A child's fingers draw this piece straight back by 10 mm to close a toy claw, with up to 100 N applied anywhere from 12 mm below to 27 mm above the pull rod. Taking the rod's hook as zero, with x forward and y up, the ABS handle's finger window spans x −22.3 to 30.2 and y −20.0 to 34.7; its 1.6 mm walls have slots 3.7 mm wide from x −23 to 11.8, which lead into hollow bars whose outer walls lie at y −27.5 and 41.6. Stops in the bars at x −23 must be met 2 mm after the stroke ends. The rod is 1.8 mm wire running forward 1.8 mm behind the middle plane, with its hook bent to a radius of 3.6 mm on the wire's centre line and the hook's tip 4.5 mm in front of that plane, and a separate cover closes the back from 4.2 mm behind it. 100,000 are needed a year.

Jamming decides the shape. The midpoint between the outer walls lies 7 mm above the rod, so the highest finger pulls 20 mm off it, and guides of length L lock at a friction of about L / 40. The necks through the slots are 17.7 mm long and would lock at 0.44, close to what ABS on ABS can reach. Each neck therefore widens inside the bar into a runner 32 mm long, of which about 30 mm bears, so the limit is 0.75. The runners are 10 mm thick and have 0.25 mm to the outer walls. The body keeps 0.5 mm from the window, so only they take the tilt. Their rear ends start 12 mm from the stops.

Bending sets the runners' thickness: 100 N on the highest finger puts 27 × 100 / 30 = 90 N on the upper one's front end, 9.4 mm beyond its neck. A runner only as thick as the necks, with a section of 3.2 × 4.55 mm, would bend at about 77 MPa, where ABS yields at about 40. Both runners are therefore 10 mm thick inside the bars, while the necks keep to 3.2 mm for the slots. A groove 1.3 mm wide and 3.4 mm deep along each side, closed at its ends, guards against sink marks; the stress is about 25 MPa.

It is moulded in ABS, parted at the middle plane and cored from the back to 1.6 mm walls. The hook drops into a 1.9 mm hole in a boss, and a rib in front of the wire stiffens that boss. Three hollows on the front place the fingers.

The model, in build123d:

```python
"""Trigger.

The rod's hook, which is the brief's zero, stands here at x 50.0, y -15.2.
z (a "level") is 0 at the middle plane and rises toward the front.
"""

from functools import cache
from math import atan2, copysign, degrees, hypot, radians, tan
from build123d import *

WALL = 1.6
RIB = 1.2
DRAFT = 1.0
RIB_DRAFT = 0.6
ROOT_R = 0.4  # where a rib or boss meets its floor
LEAD_IN = 0.3
PLAY = 0.25  # at each side of a sliding part
GRIP_TOP = 28.0
GRIP_BOTTOM = -44.3
WINDOW_TOP = 19.5
WINDOW_BOTTOM = -35.2
TRIGGER_REAR, TRIGGER_HALF, TRIGGER_EDGE_R, TRIGGER_HORN = 42.7, 5.8, 1.3, 60.8
TRIGGER_GAP = 0.5  # to the window's walls, so that only the shoes bear
TRIGGER_TOP, TRIGGER_BOTTOM = WINDOW_TOP - TRIGGER_GAP, WINDOW_BOTTOM + TRIGGER_GAP
TRIGGER_SCALLOPS = [(53.9, -30.4, 6), (53.9, -23.0, 5), (58.8, -15.4, 4), (53.2, -6.3, 7), (58.2, 1.8, 3), (52.4, 8.2, 5), (53.0, 15.8, 5)]
HORN_HEIGHT, HORN_R = 3.0, 1.6
SHOE_X, SHOE_HALF = (39.0, 71.0), 1.6  # the shoes run inside the bars, on their outer walls
RUNNER_HALF, RUNNER_GROOVE = 5.0, 1.3  # the runners are thicker than the necks, which keep SHOE_HALF; grooves prevent sink marks
TRIGGER_SEAM = WALL - TRIGGER_HALF
ROD_D, ROD_LEVEL, HOOK_R, HOOK_TIP = 1.8, -1.8, 3.6, 4.5
HOOK_HOLE_D, HOOK_BOSS_D, HOOK_BOSS_LEVEL, HOOK_GUIDE = 1.9, 4.8, -3.0, 4.0
TRIGGER_ROD_Y, TRIGGER_ROD_X = -15.2, (50.0, 149.0)
ON_BASE = (Align.CENTER, Align.CENTER, Align.MIN)


def outline(corners):
    """A face through corners (x, y) or (x, y, radius), listed anticlockwise."""
    with BuildSketch() as sketch:
        Polygon(*[c[:2] for c in corners], align=None)
        for x, y, radius in (c for c in corners if len(c) > 2 and c[2]):
            fillet(sketch.vertices().sort_by_distance((x, y, 0))[0], radius)
    return sketch.face()


def rectangle(x0, x1, y0, y1, radius=0):
    return outline([(x0, y0, radius), (x1, y0, radius), (x1, y1, radius), (x0, y1, radius)])


def strip(x0, x1, y, width, radius=0):
    return rectangle(x0, x1, y - width / 2, y + width / 2, radius)


def slot(start, end, width):
    with BuildSketch() as sketch:
        with Locations(((start[0] + end[0]) / 2, (start[1] + end[1]) / 2)):
            run, rise = end[0] - start[0], end[1] - start[1]
            SlotCenterToCenter(hypot(run, rise), width, rotation=degrees(atan2(rise, run)))
    return sketch.face()


def inset(face, amount):
    with BuildSketch() as sketch:
        add(face)
        offset(amount=-amount, kind=Kind.INTERSECTION)
    return sketch.face()


def prism(face, start, end, angle=DRAFT, edge=0):
    """The face at level start, drawn to level end with draft (outward if negative), its far edge rounded."""
    way = (0, 0, 1 if end > start else -1)
    with BuildPart() as solid:
        extrude(face.moved(Pos(Z=start)), amount=abs(end - start), dir=way)
        if angle:
            draft(solid.faces().filter_by(Axis.Z, reverse=True), Plane((0, 0, start), z_dir=way), angle)
        if edge:
            fillet(solid.faces().filter_by(Axis.Z).sort_by(Axis((0, 0, 0), way))[-1].edges(), edge)
    return solid.part


def rib(face, tip, floor):
    """A rib with the face's size at its tip, which thickens toward its floor and blends into it by a foot sunk in the wall."""
    root = floor + ROOT_R / 10
    with BuildPart() as solid:
        add(prism(face, tip, root, -RIB_DRAFT))
        blend = solid.edges().group_by(Axis.Z)[-1]
        add(prism(inset(face, -2 * ROOT_R), root, root + ROOT_R, 0))
        fillet([e for e in solid.edges() if any((e @ 0.5 - b @ 0.5).length < 1e-4 for b in blend)], ROOT_R)
    return solid.part


def round_feature(at, d, start, end, angle=0.0):
    """A post, boss or hole of diameter d at level start, with draft toward level end (outward if negative)."""
    with BuildPart() as solid:
        with Locations(Plane((at[0], at[1], start), z_dir=(0, 0, 1 if end > start else -1))):
            height = abs(end - start)
            if angle:
                Cone(d / 2, d / 2 - height * tan(radians(angle)), height, align=ON_BASE)
            else:
                Cylinder(d / 2, height, align=ON_BASE)
    return solid.part


def flare(face, mouth, way=1):
    """The lead-in of a slot or fork with this plan, whose mouth is at this level and whose depth lies this way."""
    return prism(face, mouth + way * 1.5 * LEAD_IN, mouth - way * 0.05, -35)


def hook_boss(at, way, floor, reach=HOOK_GUIDE):
    """The boss that takes a rod's hook; way is 1 if the rod leaves toward the claw, else -1."""
    return prism(slot(at, (at[0] + way * (reach - HOOK_BOSS_D / 2), at[1]), HOOK_BOSS_D), HOOK_BOSS_LEVEL, floor + ROOT_R, -RIB_DRAFT)


def hook_seat(at, way, length, end):
    """The funnelled hole for a hook, and the channel with a saddle in which the rod leaves."""
    saddle = HOOK_R - ROD_D / 2
    with BuildPart() as seat:
        with BuildSketch(Plane.XZ.offset(-at[1])):
            back, floor, bend = -TRIGGER_HALF - 1, ROD_LEVEL + ROD_D / 2 + 0.05, ROD_LEVEL + HOOK_R
            with BuildLine():
                Polyline((at[0] + way * HOOK_R, floor), (at[0] + way * length, floor), (at[0] + way * length, back),
                         (at[0] - way * (ROD_D / 2 + 0.1), back), (at[0] - way * (ROD_D / 2 + 0.1), bend), (at[0] + way * (ROD_D / 2 + 0.05), bend))
                RadiusArc((at[0] + way * (ROD_D / 2 + 0.05), bend), (at[0] + way * HOOK_R, floor), -way * (saddle - 0.05))
            make_face()
        extrude(amount=ROD_D / 2 + 0.15, both=True)
        draft(seat.faces().filter_by(Axis.Y), Plane.XY.offset(bend), -RIB_DRAFT)
        add(round_feature(at, HOOK_HOLE_D, bend - 0.1, end))
        add(flare(strip(*sorted((at[0] - way * (ROD_D / 2 + 0.05), at[0] + way * HOOK_R)), at[1], ROD_D + 0.35), HOOK_BOSS_LEVEL))
    return seat.part


@cache
def trigger_plan():
    return outline([
        (TRIGGER_REAR, TRIGGER_BOTTOM, 2), (TRIGGER_HORN, TRIGGER_BOTTOM), (TRIGGER_HORN, TRIGGER_BOTTOM + HORN_HEIGHT, HORN_R),
        *TRIGGER_SCALLOPS, (TRIGGER_HORN, TRIGGER_TOP - HORN_HEIGHT, HORN_R), (TRIGGER_HORN, TRIGGER_TOP), (TRIGGER_REAR, TRIGGER_TOP, 2)])


def trigger_core(wall):
    """The pocket that cores the trigger out from the back."""
    (low_x, low_y, _), (high_x, high_y, _), horn = TRIGGER_SCALLOPS[0], TRIGGER_SCALLOPS[-1], TRIGGER_HORN - 2.2
    return inset(outline([(TRIGGER_REAR, TRIGGER_BOTTOM, 2.2), (horn, TRIGGER_BOTTOM, 2.2), (low_x, low_y + 2.4, 3), *TRIGGER_SCALLOPS[1:-1],
                          (high_x - 0.2, high_y - 2.6, 3), (horn, TRIGGER_TOP, 2.2), (TRIGGER_REAR, TRIGGER_TOP, 2.2)]), wall)


def shoe(end, window, bar):
    """A neck that rises from this end of the trigger through the slot in the window's wall, and a long, thicker runner under the bar's outer wall."""
    way = copysign(1, bar - window)
    root, inner, outer = end - way, window + way * (WALL + TRIGGER_GAP), bar - way * (WALL + PLAY)
    rear, front = TRIGGER_REAR + 0.2, TRIGGER_HORN - 0.2
    foot, toe = inner + way * ROOT_R / 10, inner + way  # the neck blends into the runner by a foot sunk in it
    neck = [(rear, root), (front, root), (front, foot, ROOT_R), (front + 2, foot), (front + 2, toe),
            (rear - 2, toe), (rear - 2, foot), (rear, foot, ROOT_R)]
    groove = strip(SHOE_X[0] + WALL, SHOE_X[1] - WALL, (inner + outer) / 2, RUNNER_GROOVE)
    with BuildPart() as solid:
        for side in (1, -1):
            add(prism(outline(neck[::int(way)]), 0, side * SHOE_HALF, edge=LEAD_IN))
            add(prism(rectangle(*SHOE_X, *sorted((inner, outer)), 1), 0, side * RUNNER_HALF, edge=LEAD_IN))
        add([prism(groove, side * SHOE_HALF, side * (RUNNER_HALF + 1), -RIB_DRAFT) for side in (1, -1)], mode=Mode.SUBTRACT)
    return solid.part


floor, hook = TRIGGER_HALF - WALL, (TRIGGER_ROD_X[0], TRIGGER_ROD_Y)
with BuildPart() as room:
    add(prism(trigger_core(WALL), TRIGGER_SEAM, floor, RIB_DRAFT))
    add([hook_boss(hook, 1, floor), rib(strip(TRIGGER_REAR, TRIGGER_HORN, TRIGGER_ROD_Y, RIB), 0, floor)], mode=Mode.SUBTRACT)
    add([rib(strip(TRIGGER_REAR, TRIGGER_HORN, y, RIB), HOOK_BOSS_LEVEL, floor) for y in (TRIGGER_SCALLOPS[4][1], TRIGGER_SCALLOPS[1][1] - 2)], mode=Mode.SUBTRACT)
with BuildPart() as trigger:
    add(prism(trigger_plan(), 0, TRIGGER_HALF, edge=TRIGGER_EDGE_R))
    add(prism(trigger_plan(), 0, TRIGGER_SEAM))
    add([shoe(TRIGGER_TOP, WINDOW_TOP, GRIP_TOP), shoe(TRIGGER_BOTTOM, WINDOW_BOTTOM, GRIP_BOTTOM)])
    add(room.part, mode=Mode.SUBTRACT)
    add(hook_seat(hook, 1, 10, HOOK_TIP + 0.2), mode=Mode.SUBTRACT)

result = trigger.part
```
